Design the longitudinal rail of a small robot's welded steel frame; there is one on each side, ten a year. Measure from the drive axle, forward positive.

- Inner face 103 mm from the robot's centre line, top face 270 mm above the floor.
- Cross-members butt against the inner face at -180 to -155 and at 290 to 315.
- A 20 mm cross shaft passes through at 0, 12.5 mm below the top, after the frame is welded.
- Two seat bosses with 14 mm spigots, 6 mm long, stand on top at -140 and 250.
- A rocking caster beam lies at 330 to 360, its top 32 mm below the rail's top. The rail should stop it at about 3 degrees.
- A sheet battery tray is welded along the underside.

The worst load is about 2.1 kN downward on a bracket at -95, when a rear wheel is backed into a wall. Indoor use.

A straight piece of 25 x 25 x 2 mm S235 tube does all of this, and it welds to the other steel parts without preparation. It is sawn to 542 mm, from -180 to 362. The front end runs on over the caster beam. That leaves 7 mm between them, and at the rail's outer edge, 128 mm from the centre, the beam touches at about 3 degrees.

The shaft hole is 20.3 mm through both side walls. The extra 0.3 mm lets the shaft in after the welds have pulled the frame a little. The two boss holes are 14.5 mm and go through the top wall only, so the bottom wall stays whole.

The shaft hole is the weak section. If the rail alone took the bracket's load, it would see 2.1 kN x 95 mm = 200 N m there. With a section modulus of about 1,040 mm³ left, that is about 190 MPa, under the steel's 235. The tray's sides give further help.

The part in FreeCAD (millimetres):

```python
"""Side rail. z runs back along the tube's axis from the front end, so the drive axle is at z = 362; y points up."""

import FreeCAD as App
import Part
from FreeCAD import Vector

TUBE, TUBE_WALL, TUBE_R = 25, 2, 2
FRAME_REAR = -180
FRAME_FRONT = 362
BOSS_Y = (-140, 250)
BOSS_SPIGOT = 14
SHAFT_D = 20
RIGHT, AHEAD = Vector(1, 0, 0), Vector(0, 1, 0)


def box_tube(w, h, length):
    """Steel box section along z, from 0."""
    outer = Part.makeBox(w, h, length, Vector(-w / 2, -h / 2, 0))
    outer = outer.makeFillet(TUBE_R, [e for e in outer.Edges if abs(e.BoundBox.ZLength - length) < 0.01])
    inner_w, inner_h = w - 2 * TUBE_WALL, h - 2 * TUBE_WALL
    return outer.cut(Part.makeBox(inner_w, inner_h, length + 2, Vector(-inner_w / 2, -inner_h / 2, -1)))


RAIL_BOSSES = [Vector(0, 0, FRAME_FRONT - y) for y in BOSS_Y]
RAIL_SHAFT_HOLE, BOSS_HOLE = Vector(-TUBE, 0, FRAME_FRONT), BOSS_SPIGOT + 0.5
RAIL_SHAFT_BORE = SHAFT_D + 0.3  # the shaft passes both rails after they are welded up, and the jig holds it by its journals

rail = box_tube(TUBE, TUBE, FRAME_FRONT - FRAME_REAR)
rail = rail.cut(Part.makeCylinder(RAIL_SHAFT_BORE / 2, 2 * TUBE, RAIL_SHAFT_HOLE, RIGHT))
for place in RAIL_BOSSES:
    rail = rail.cut(Part.makeCylinder(BOSS_HOLE / 2, TUBE, place, AHEAD))

result = rail
Part.show(result)
```
